With the lid of a solar combiner box open, a copper comb at up to 500 V DC would lie bare above the fuse holders. This part insulates it for good.
- Spine to be covered: 58.6 mm long, 14 mm high, 1.5 mm thick.
- It has two 3 mm holes at mid-height, 10.9 and 28.7 mm from its left end.
- Four pins leave its lower edge, centred 2.0, 19.8, 37.6 and 55.4 mm from the left end. Three are 4 mm wide, the last 6.4 mm. They enter the holders and there step 3.1 mm forward.
- Each pin goes in through an open wire mouth in its holder's top. The mouth is 9.6 mm wide, centred on the pin, and reaches 9 mm in front of the spine's front face.
- The holders' tops lie 1 mm below the spine's lower edge; no finger may reach copper between.
- A thick lead rises from the last mouth and passes in front, so stay at least 1.5 mm behind the pins' front faces. Only low over the first three mouths is the room in front free.
- The copper carries 45 A, in air up to 80 °C.
- Yearly need: 20,000.

The cover never has to come off, so it is moulded straight round the copper in flame-retardant nylon. That leaves no gap along the spine and needs no clips.

- It lays 1.1 mm over both faces, the ends and the top. Apart from the ledge, the whole is 3.7 mm thick, and its front stays 2 mm behind the pins' front faces, clear of the lead.
- The nylon flows through the spine's two holes and forms 3 mm pegs. They tie the front to the back and keep the cover from sliding off upward.
- The lower edge reaches 0.9 mm below the spine. The holders' tops are 1 mm below it, so only 0.1 mm stays open under the cover, far too little for a finger.
- A plain cover leaves the mouths open in front of it, 7.9 mm by 9.6 mm, and the pins' bare copper shows from 0.9 mm below the holders' tops, where a fingertip can touch it. So a ledge low on the cover reaches 9 mm forward from its front, 1.1 mm past the mouths, from 4 mm left of the spine's left end to 43.5 mm right of it. That shuts the first three mouths; the lead fills most of the fourth.
- The ledge thins from 1.4 mm at the cover's front to 1.1 mm at its own front edge. Its underside lies 0.3 to 0.5 mm above the holders' tops: too little for a finger, but enough that a slightly warped ledge doesn't hold the comb up.
- The edges and the ledge taper by 1° from the middle of the copper, where the mould parts.
- The two upper corners are rounded to 2 mm.

The part in FreeCAD (millimetres):

```python
"""Comb cover. Moulded over the comb's spine.

x = 0 lies 28.7 mm right of the spine's left end, y = 0 on its lower edge
and z = 0 on its back face. y points up and z forward.
"""

import math

import FreeCAD as App
import Part
from FreeCAD import Vector

BOX_DRAFT = 1
MODULE = 17.8
COMB_T = 1.5
COMB_SPINE = 14
COMB_PINS = (4, 4, 4, 6.4)
COMB_PIN_L = 13.5
COMB_CRANK = 3.1
COMB_R = 1.2
COMB_PATH = [(y, z + COMB_T / 2) for y, z in ((-COMB_PIN_L, COMB_CRANK), (-1.1 - COMB_CRANK, COMB_CRANK), (-1.1, 0), (COMB_SPINE, 0))]
COMB_EDGES = [(i - 1.5) * MODULE + side * w / 2 for i, w in enumerate(COMB_PINS) for side in (-1, 1)]
COVER_T = 1.1
COVER_LIP = -0.9
# Ledge over the first three wire mouths: its sides, its underside and top, and its reach from the cover's front
LEDGE_XS = (COMB_EDGES[0] - 4, COMB_EDGES[0] + 43.5)
LEDGE_YS = (-0.7, 0.8)
LEDGE_L = 9


def rounded(points, radii):
    """Closed outline with a radius for each corner, 0 for a sharp one."""
    corners = []
    for i, (p, r) in enumerate(zip(points, radii)):
        back = (points[i - 1] - p).normalize()
        ahead = (points[(i + 1) % len(points)] - p).normalize()
        half = back.getAngle(ahead) / 2
        reach = r / math.tan(half)
        middle = p + (back + ahead).normalize() * (r / math.sin(half) - r)
        corners.append((p + back * reach, middle, p + ahead * reach))

    edges = []
    for i, (start, middle, end) in enumerate(corners):
        if radii[i] > 0:
            edges.append(Part.Arc(start, middle, end).toShape())
        following = corners[(i + 1) % len(corners)][0]
        edges.append(Part.LineSegment(end, following).toShape())
    return Part.Wire(edges)


def strip(path, t, r, x0, x1):
    """Strip of thickness t, cranked by two 45 degree bends with inside radius r."""
    shift = t / 2 * math.tan(math.radians(22.5))
    shifts = (0, shift, shift, 0)
    under = [Vector(x0, y - s, z - t / 2) for (y, z), s in zip(path, shifts)]
    over = [Vector(x0, y + s, z + t / 2) for (y, z), s in zip(path, shifts)]
    section = rounded(under + over[::-1], [0, r, r + t, 0] * 2)
    return Part.Face(section).extrude(Vector(x1 - x0, 0, 0))


def comb_outline(tip, root, top):
    teeth = [(x, y) for i, x in enumerate(COMB_EDGES) for y in ((tip, root) if i % 2 else (root, tip))]
    return [(COMB_EDGES[-1], top), (COMB_EDGES[0], top), *teeth[1:-1]]


COMB_KEYS = (-MODULE, 0)  # holes that key the cover


def make_comb():
    comb = strip(COMB_PATH, COMB_T, COMB_R, -2 * MODULE, 2 * MODULE)
    points = [Vector(x, y, 0) for x, y in comb_outline(-COMB_PIN_L, 0, COMB_SPINE)]
    outline = Part.Face(rounded(points, [0.8] * len(points)))
    comb = comb.common(outline.extrude(Vector(0, 0, COMB_CRANK + COMB_T)))
    for x in COMB_KEYS:
        comb = comb.cut(Part.makeCylinder(COMB_T, COMB_T, Vector(x, COMB_SPINE / 2, 0)))
    return comb


def cover_outline(z, inset):
    x0 = COMB_EDGES[0] - COVER_T + inset
    x1 = COMB_EDGES[-1] + COVER_T - inset
    y0 = COVER_LIP + inset
    y1 = COMB_SPINE + COVER_T - inset
    points = [Vector(x0, y0, z), Vector(x1, y0, z), Vector(x1, y1, z), Vector(x0, y1, z)]
    return rounded(points, [0, 0, 2 - inset, 2 - inset])


def ledge_outline(z, inset):
    x0, x1 = LEDGE_XS[0] + inset, LEDGE_XS[1] - inset
    y0, y1 = LEDGE_YS[0] + inset, LEDGE_YS[1] - inset
    points = [Vector(x0, y0, z), Vector(x1, y0, z), Vector(x1, y1, z), Vector(x0, y1, z)]
    return rounded(points, [0] * 4)


half_height = COMB_T / 2 + COVER_T
inset = half_height * math.tan(math.radians(BOX_DRAFT))
cover = Part.makeLoft([
    cover_outline(-COVER_T, inset),
    cover_outline(COMB_T / 2, 0),
    cover_outline(COMB_T + COVER_T, inset),
], True, True)

# The ledge starts where the mould parts, so that its left end has no undercut
ledge_depth = half_height + LEDGE_L
ledge = Part.makeLoft([
    ledge_outline(COMB_T / 2, 0),
    ledge_outline(COMB_T / 2 + ledge_depth, ledge_depth * math.tan(math.radians(BOX_DRAFT))),
], True, True)

result = cover.fuse(ledge).cut(make_comb())
Part.show(result)
```
